- Carries and turns a side brush under a robot vacuum cleaner. Two per robot, 400,000 a year.
- Heights above the floor, mm, on the brush's axis.
- Housing: a fixed upright tube with a 6.2 bore from z 13 to 16 and a 7.2 bore from z 29.6 to its top at z 32.6. Below z 13 is an open cup, 30 across.
- Drive: a 1.5 round belt at z 35, from a pulley of 8.4 pitch diameter at 456 rpm. The brush should turn at about 180 rpm. Belt pull is about 1.2 N.
- Brush: a 4.2 square socket from z 10.4 down to 5.2, which widens below that. The user pulls the brush off by hand, and it must stay on in use.
- Dust and hair from below; greased at assembly only.

456 over 180 asks for about 2.5:1, so the belt runs at a pitch diameter of 21. Pulley, spindle and brush post are one acetal moulding, which runs well in a greased plastic bore and makes springy prongs.

The spindle is 6 across in the lower bearing and 7 in the upper, each with 0.2 of play. The upper one is close under the belt and carries about 1.2 times its pull, the lower one only 0.2 times. A groove at z 12 takes a standard E-clip, which keeps the pulley from lifting out.

The post is 4 square, so it turns the brush without a key. It is split into two prongs, 0.85 thick, with 0.4 barbs that snap out below the socket. I expect the brush to pull off at about 7 N, to be tested.

The part is moulded lying down. The mould's halves then form belt groove, clip groove and barbs, and one slide cores the spindle and dishes the pulley to keep the walls even.

CAD program (CadQuery, mm):

```python
"""Brush pulley."""

import math
import cadquery as cq

RIB = 1.1
RIB_DRAFT = 0.6  # degrees, on ribs, bosses and bores
LEAD = 0.3  # lead-in chamfers
BELT = 1.5
BELT_Z = 35
BIG_PULLEY = 21
SPINDLE, COLLAR, POST, POST_TOP, BARB_Z = 6, 7, 4, 10.4, 5.2
CUP_TOP = 13
TUBE_TOP = 32.6
CLIP_Z = 12.1
PRONG_T, BARB = 0.85, 0.4  # the brush pulls off with about 7 N


def lean(height, angle=RIB_DRAFT):
    return abs(height) * math.tan(math.radians(angle))


def groove(pitch_d, z, rim):
    """The outline of a belt groove, from its lower lip to its upper one."""
    root = (pitch_d - BELT) / 2
    return [(rim, z - 1.1), (root, z - 0.55), (root, z + 0.55), (rim, z + 1.1)]


rim, top, dish = BIG_PULLEY / 2 + 1.1, BELT_Z + 2, BELT_Z - 0.4
half, slit, tip = POST / 2, POST / 2 - PRONG_T, BARB_Z - 2.4
prong = [(slit, POST_TOP - 0.8), (slit, tip), (half - 0.2, tip), (half + BARB, BARB_Z - 0.8), (half + BARB, BARB_Z - 0.5), (half, BARB_Z), (half, POST_TOP)]

dish_r, boss_r, bore_r, bore_end = (BIG_PULLEY - 4.4) / 2, 3.2, 1.4, CUP_TOP + 1.4
body = [
    (0, POST_TOP), (SPINDLE / 2 - LEAD, POST_TOP), (SPINDLE / 2, POST_TOP + LEAD),
    # the groove takes a DIN 6799 clip
    (SPINDLE / 2, CLIP_Z - 0.05), (2, CLIP_Z - 0.05), (2, CLIP_Z + 0.7), (SPINDLE / 2, CLIP_Z + 0.7),
    (SPINDLE / 2, TUBE_TOP - 3.2), (COLLAR / 2, TUBE_TOP - 2.7), (COLLAR / 2, TUBE_TOP + 0.1),
    (4.8, TUBE_TOP + 0.1), (4.8, TUBE_TOP + 0.4), (rim, TUBE_TOP + 0.6),
    *groove(BIG_PULLEY, BELT_Z, rim), (rim, top),
    # dish, boss and bore
    (dish_r + lean(top - dish, 3), top), (dish_r, dish),
    (boss_r + lean(top - dish), dish), (boss_r, top),
    (bore_r + lean(top - bore_end), top), (bore_r, bore_end), (0, bore_end),
]
pulley = cq.Workplane("XZ").polyline(body).close().revolve(360, (0, 0, 0), (0, 1, 0))

# ribs across the dish, RIB thick at their tops
rib_length, rib_height = 5.8, top - 0.3 - dish
grow = 2 * lean(rib_height)
ribs = (
    cq.Workplane("XY", origin=(0, 0, dish))
    .polarArray(3 + rib_length / 2, 0, 360, 4)
    .rect(rib_length + grow, RIB + grow)
    .extrude(rib_height, taper=RIB_DRAFT)
)

# square post, split to click into the brush
post = (
    cq.Workplane("YZ")
    .polyline(prong + [(-y, z) for y, z in prong[::-1]])
    .close()
    .extrude(POST / 2, both=True)
)

result = pulley.union(ribs).union(post)
```
